Air and water run through drilled passages inside the spindle and blade guard of a wafer saw, and wherever a cross drilling breaks the surface its mouth must be shut for good. Each mouth is a 4.00 mm bore, 2.3 mm deep, that narrows to a 2.5 mm drilling; the bodies are stainless steel, bronze or aluminium. The passages carry dry air at 5.5 bar or water at 3 bar. A rubber lip slides over some of the mouths, so nothing may stand proud. There are nine mouths in a machine and 80 machines a year, which makes 720 pieces, and none has to come out again.

At 5.5 bar the air pushes on a 4 mm bore with 0.55 × 12.6 = 7 N, so a plain press fit is enough and no thread or sealant is needed. The plug is a brass C360 cylinder, 4.03 mm in diameter and 2 mm long. Its 0.03 mm of interference is 0.75% of the diameter, more than brass can take elastically, so the metal yields a little at the joint and closes it all round.

A grip of just 10 MPa on the 1.7 mm of full diameter, at a friction of 0.15, would hold 32 N. The 0.3 mm chamfer brings the leading end down to 3.43 mm, so it finds the bore by itself. In a seat 2.3 mm deep the plug ends 0.3 mm below the mouth, clear of the lip. It is turned and parted from rod, and tumbling takes off the burr.

The part in CadQuery (millimetres):

```python
"""Gallery plug."""

import cadquery as cq

PLUG_D = 4
PLUG_L = 2

plug = (
    cq.Workplane("XY")
    .circle((PLUG_D + 0.03) / 2)
    .extrude(PLUG_L)
    .faces(">Z")
    .edges()
    .chamfer(0.3)
)

result = plug
```
